A lever turns the vertical stroke of a gripper's piston rod into an equal horizontal stroke of a jaw, 3 mm each way from the middle. Measured from its pivot, a fixed 6 mm pin, it works in a slot 13 mm wide with a floor 6.5 mm below and a cap 6.8 mm outboard; at mid-stroke it must engage a 6 mm high notch in the rod 13 mm inboard and a 6 mm wide slot in the jaw 13 mm above, whose mouths lie about 9.5 and 9 mm from the pivot and whose ends lie 16.2 and 16.5 mm from it. A blocked jaw puts 1,724 N on each tip, grease is renewed only now and then, and the yearly need is 1,000.

Equal 13 mm arms at a right angle give equal strokes, with a swing of asin(3/13) = 13.3 degrees each way. The tips are round, 5.93 mm across, so they roll and slide in their slots with 0.07 mm of play. On a 12.8 mm line the blocked load presses at about 1,300 MPa, so I mill the lever from 16MnCr5 flat bar and case-harden it.

The arms narrow to 3.9 mm so that they clear the slots' mouths when swung. Bending there reaches about 245 MPa in the blocked case, which the steel bears.

The hub's radius is 6.3 mm, 0.2 mm clear of the floor. It is bored 8 mm for a PTFE-lined bush, 10 mm long, that stops on a shoulder. The bush sees 1,724 × √2 / 60 = 41 MPa and needs little grease. Its seat is ground after hardening.

The part in FreeCAD (millimetres):

```python
"""Lever. A bell crank with equal arms, lying flat with its pivot on Z"""

import math
import FreeCAD as App
import Part
from FreeCAD import Vector

MOUTH = 0.3  # chamfer where the bore opens at each face
DRIVE_SLOT_W = 6
ARM, HUB_R, WAIST_R, TIP_PLAY, LEVER_W = 13, 6.3, 5.2, 0.07, 12.8  # the hub clears the slot's floor by 0.2 and its cap by 0.5
TIP_R = (DRIVE_SLOT_W - TIP_PLAY) / 2
BUSH_D, BUSH_L, BUSH_STOP_D = 8, 10, 6.6  # PTFE-lined bush to ISO 3547, pressed down to a shoulder
BUSH_SEAT = (LEVER_W + BUSH_L) / 2


def turned(vector, angle):
    return App.Rotation(Vector(0, 0, 1), angle).multVec(vector)


def lever_outline():
    """The lever's arcs, anticlockwise about the pivot, each as (start, end, centre, convex); arms point up and to the left."""
    hub, tip = HUB_R + WAIST_R, TIP_R + WAIST_R
    along = (hub**2 - tip**2 + ARM**2) / (2 * ARM)
    across = math.sqrt(hub**2 - along**2)
    pivot, corners = Vector(0, 0, 0), []
    for way in (90, 180):
        end = turned(Vector(ARM, 0, 0), way)
        first, second = (turned(Vector(along, side * across, 0), way) for side in (-1, 1))
        corners += [(first * (HUB_R / hub), first, False), (end + (first - end) * (TIP_R / tip), end, True),
                    (end + (second - end) * (TIP_R / tip), second, False), (second * (HUB_R / hub), pivot, True)]
    return [(a, b[0], centre, convex) for (a, centre, convex), b in zip(corners, corners[1:] + corners[:1])]


edges = []
for start, end, centre, convex in lever_outline():
    outward = turned(end - start, -90 if convex else 90)
    outward.normalize()
    edges.append(Part.Arc(start, centre + outward * (start - centre).Length, end).toShape())
lever = Part.Face(Part.Wire(edges)).extrude(Vector(0, 0, LEVER_W))

bush_mouth_r = BUSH_D / 2 + MOUTH
lever = lever.cut(Part.makeCylinder(BUSH_D / 2, BUSH_SEAT + 1, Vector(0, 0, LEVER_W - BUSH_SEAT)))
lever = lever.cut(Part.makeCone(0, bush_mouth_r, bush_mouth_r, Vector(0, 0, LEVER_W - bush_mouth_r)))

stop_mouth_r = BUSH_STOP_D / 2 + MOUTH
lever = lever.cut(Part.makeCylinder(BUSH_STOP_D / 2, LEVER_W + 2, Vector(0, 0, -1)))
lever = lever.cut(Part.makeCone(stop_mouth_r, 0, stop_mouth_r))

result = lever
Part.show(result)
```
